If a limit switch fails, something must stop a jack's lifting screw from winding out of its nut at the top of its travel. This part sits on the screw's tail and meets the end of the turning nut. The tail is 18 mm long below a shoulder on the 50 mm screw, with a 4 mm relief and then a left-hand M40 x 2 thread; that shoulder is the datum and faces down, away from the nut. The nut's end is hardened steel with a 51.5 mm bore. On the way there the part travels through a 56 mm bore in a bronze wheel, which it must not touch. The motor stalls against it with about 100 kN, or 200 kN if the full load pulls upward, while the nut's end rubs round on its face. It must not work loose between such events, and it has to be fitted with hand tools from below. It lives in grease. 300 a year.

Only a narrow ring is free between the nut's 51.5 mm bore and the wheel's 56 mm. I make the outside 55.4 mm, 0.3 mm clear of the wheel each side, and break the contact edge by just 0.2 mm to keep the face wide. The contact is then 51.5 to 55.0 mm across, or 293 mm², so 100 kN gives 341 MPa and 200 kN gives 683. Quenched and tempered 42CrMo4, turned from bar, stands the first; the second must be tested.

The ring is 18 mm long, to use the whole tail. Its thread is left-handed like the tail's, so the nut drives it tighter against the shoulder as it winds up. When the motor reverses, the nut drags it the other way: after a 200 kN stall, at a friction of 0.1, with 532 N m, of which the loaded thread's own friction holds 383. The other 149 N m are more than an M6 set screw holds, so the M40 thread is degreased and gets high-strength thread adhesive. Over 12.5 mm of thread, at 10 MPa, that holds about 290 N m. The M6 set screw, in a cross hole 10 mm from the seat, locks it as well.

Two flats, 50 mm apart and 8 mm long, take a spanner at the lower end. They stop short of the contact face.

The model, in CadQuery:

```python
"""Tail retainer. It passes through the wheel and meets the nut's end; z = 0 is its seat on the screw's shoulder."""

import cadquery as cq

EDGE = 1  # lead-in chamfers
TAIL_D = 40
TAIL_L = 18
RETAINER_D = 55.4
RETAINER_SCREW_D = 6


def half_section(points):
    """A turned piece's half section through (diameter, z) points."""
    return cq.Workplane("XZ").polyline([(d / 2, z) for d, z in points]).close()


RETAINER_SCREW_Z, RETAINER_BREAK = -10, 0.2
RETAINER_FLATS, RETAINER_FLAT_L = 50, 8  # for a spanner
RETAINER_OUTSIDE = [(RETAINER_D - 2 * RETAINER_BREAK, 0), (RETAINER_D, -RETAINER_BREAK), (RETAINER_D, EDGE - TAIL_L), (RETAINER_D - 2 * EDGE, -TAIL_L)]

retainer = half_section([(TAIL_D, 0), *RETAINER_OUTSIDE, (TAIL_D, -TAIL_L)]).revolve(360, (0, 0, 0), (0, 1, 0))

flats = (
    cq.Workplane("XY", origin=(0, 0, -TAIL_L))
    .rarray(1, RETAINER_FLATS + RETAINER_D, 1, 2)
    .rect(2 * RETAINER_D, RETAINER_D)
    .extrude(RETAINER_FLAT_L)
)
screw_hole = (
    cq.Workplane("YZ", origin=(0, 0, RETAINER_SCREW_Z))
    .circle(RETAINER_SCREW_D / 2)
    .extrude(RETAINER_D)
)

result = retainer.cut(flats).cut(screw_hole)
```
